The window of a blast cabinet sits in a raised panel, held to the sloping front wall by four M8 studs. This part sets the panel's distance from the wall at each stud.

- 600 a year, four per cabinet.
- Datum: outer face of the wall. The stud, 8 mm thick, stands 20 out of it.
- The panel's underside must stop at 8.5 when the nut is tight. Its stud holes are 9 across.
- A foam seal, 12 thick when free, lies between wall and panel and should be squeezed by about 30 %. It pushes back with about 110 N over the four studs.
- A stiffening bar on the panel runs 9 from the stud's axis.
- The nut is tightened with a spanner, without a torque limit.
- Slips over the stud by hand. Indoors, in gritty air, outside the seal.

Foam cannot stop a nut: it takes only about 28 N per stud, and the panel would be drawn in and bowed. A rigid tube round the stud takes the rest of the pull.

Its length of 8.5 squeezes the 12 mm foam by 29 %. The 9 mm bore leaves 0.5 all round the stud, and the outside of 14 stays 2 clear of the stiffening bar.

A wall of 1.5 would give a ring of 49.5 mm². In S235 that yields at 49.5 x 235 = 11.6 kN, or about 11.6 x 0.2 x 8 = 19 N m at the nut. An ordinary pull of 200 N, 150 mm out on the spanner, already gives 30 N m, or 18.8 kN. That is 60 % over the yield load, so such a tube is too weak for a nut without a torque limit.

The wall is therefore 2.5. Its ring of 90.3 mm² yields at 21.2 kN, or about 34 N m. Harder pulls could still crush it, so tightening without a torque limit is to be tested.

Precision tube already has both diameters, so sawing to length is the only shaping. Tumbling takes off the burrs that would stop it sitting flat, and zinc plating protects it from rust.

The part in CadQuery (millimetres):

```python
"""Window spacer."""

import cadquery as cq

T = 2
PANEL_D = 10.5
SPACER_D = 14
SPACER_WALL = 2.5
SPACER_L = PANEL_D - T

hole = SPACER_D - 2 * SPACER_WALL

result = cq.Workplane("XY").circle(SPACER_D / 2).circle(hole / 2).extrude(SPACER_L)
```
